Lifting spindle for a robot's jack.

Take as datum the face that rests on the upper bearing's inner ring.
- Below it come, in order: that ring (bore 15, 11 high), a gear (bore 15, 24 high, for a 5 x 5 x 20 key) and a second such ring. A fixed plate closes the space 50.75 below the datum.
- Above it, a bronze nut 32 long, countersunk 2.5 deep at both ends and not yet threaded, travels 60. Its lower end is 5.25 above the datum when down, where it carries no payload.
- A fixed lid over the upper bearing leaves a passage of 21, from 1.3 to 4.25 above the datum.
- Lifting force 4.4 kN, at 10 mm/s and 150 rpm. The load may not sink when the motor is off.
- If the jack is driven onto its lower stop, the spindle is pulled up with 6 kN and must stay in its bearings.

Greased, indoors; 300 a year.

At 150 rpm, 10 mm/s means a lead of 4. I choose Tr20 x 4: its lead angle of 4° is below the friction angle of greased bronze on steel, so the load stays up. On nearly seven turns of the nut, 4.4 kN presses with about 6 MPa.

The spindle is turned from 42CrMo4. It reaches 100 above the datum, just past the nut's top end at 97. A collar of 20 stands on the bearing and passes the 21 hole. Above it a relief of 15, under the thread's root of 15.5, gives the threading tool its run-out; the nut overlaps it only when down, without payload. If the jack is driven onto its lower stop, nearly six turns are still in mesh, and 6 kN presses them with about 9 MPa, which the bronze bears.

The journal is ground to a light press fit in the rings and gear, with a milled key seat 3 deep. Below the lower ring a groove of 14.3 x 1.6 takes a heavy circlip over a 1 mm spacer. Its shoulder has 16 mm², so 6 kN gives 370 MPa, which is why plain steel won't do. The foot ends 50 below the datum, 0.75 clear of the plate.

The model, in FreeCAD:

```python
"""Jack screw. The shoulder that stands on the upper bearing's inner ring is z = 0."""

import math
import FreeCAD as App
import Part
from FreeCAD import Vector

TAPER = (15, 35, 11.75)
TAPER_CONE = 11
CIRCLIP_GROOVE_D, CIRCLIP_GROOVE_W, CIRCLIP_EDGE = 14.3, 1.6, 1.4  # a circlip under the lower bearing holds the screw down: DIN 471, heavy type
CIRCLIP_SPACER = (15, 21, 1)  # keeps its lugs off the bearing's cage: DIN 988
GEAR_H = 24
GEAR_KEY = (5, 20)
GEAR_KEY_TOP = 9.5
SCREW_D, LEAD, SCREW_ROOT_D, FLANK, THREAD_TIP = 20, 4, 15.5, 15, 1.45  # Tr20 x 4, ISO 2904; the fit 9H/9c lets the nut tilt a little on the screw
JOURNAL_L, COLLAR_L, RELIEF_L, RELIEF_D, SCREW_L = 2 * TAPER_CONE + GEAR_H, 4, 7, 15, 100
CIRCLIP_GROOVE_TOP = -JOURNAL_L - CIRCLIP_SPACER[2]
CIRCLIP_Z = CIRCLIP_GROOVE_TOP - CIRCLIP_GROOVE_W
SCREW_FOOT = CIRCLIP_Z - CIRCLIP_EDGE
LEAD_IN = 0.5
TIGHT = 0.02


def tan(degrees):
    return math.tan(math.radians(degrees))


def outline(profile):
    """A closed wire in the xz plane from (radius, z) corners."""
    points = [Vector(r, 0, z) for r, z in profile]
    return Part.makePolygon(points + points[:1])


def turned(profile):
    """A solid of revolution about z from (radius, z) corners, with its seam on +y."""
    piece = Part.Face(outline(profile)).revolve(Vector(0, 0, 0), Vector(0, 0, 1), 360)
    return piece.rotated(Vector(0, 0, 0), Vector(0, 0, 1), 90)


def thread_groove(root_r, open_r, length):
    """The trapezoidal groove, starting on +x at z = 0."""
    mouth = THREAD_TIP / 2 + abs(open_r - root_r) * tan(FLANK)
    profile = outline([(root_r, -THREAD_TIP / 2), (open_r, -mouth), (open_r, mouth), (root_r, THREAD_TIP / 2)])
    helix = Part.makeLongHelix(LEAD, length, (SCREW_D - LEAD / 2) / 2, 0)
    return Part.Wire(helix.Edges).makePipeShell([profile], True, True)


JOURNAL_D, GEAR_KEY_SEAT = TAPER[0] + TIGHT / 2, Vector(GEAR_KEY_TOP, 0, -JOURNAL_L / 2)  # k6


def jack_screw_profile():
    journal, r, start = JOURNAL_D / 2, SCREW_D / 2, COLLAR_L + RELIEF_L
    return [(0, SCREW_FOOT), (journal - LEAD_IN, SCREW_FOOT), (journal, SCREW_FOOT + LEAD_IN),
            (journal, CIRCLIP_Z), (CIRCLIP_GROOVE_D / 2, CIRCLIP_Z), (CIRCLIP_GROOVE_D / 2, CIRCLIP_GROOVE_TOP), (journal, CIRCLIP_GROOVE_TOP),
            (journal, 0), (r, 0), (r, COLLAR_L), (RELIEF_D / 2, COLLAR_L),
            (RELIEF_D / 2, start), (r, start), (r, SCREW_L - 2.5), (RELIEF_D / 2, SCREW_L), (0, SCREW_L)]


def make_key(width, length):
    """It lies along z, with its back on x = 0."""
    r, h = width / 2, (length - width) / 2
    a, b, c, d = Vector(0, -r, -h), Vector(0, r, -h), Vector(0, r, h), Vector(0, -r, h)
    slot = Part.Wire([
        Part.Arc(a, Vector(0, 0, -length / 2), b).toShape(),
        Part.LineSegment(b, c).toShape(),
        Part.Arc(c, Vector(0, 0, length / 2), d).toShape(),
        Part.LineSegment(d, a).toShape(),
    ])
    return Part.Face(slot).extrude(Vector(-width, 0, 0))


blank, start = turned(jack_screw_profile()), COLLAR_L + RELIEF_L
key = make_key(*GEAR_KEY).translated(GEAR_KEY_SEAT)
# the groove starts in the relief, clear of the collar, and runs out above the top
groove_z = start // LEAD * LEAD
groove = thread_groove(SCREW_ROOT_D / 2, SCREW_D / 2 + 0.2, SCREW_L + LEAD - groove_z).translated(Vector(0, 0, groove_z))
screw = blank.cut(key).cut(groove)

result = screw
Part.show(result)
```
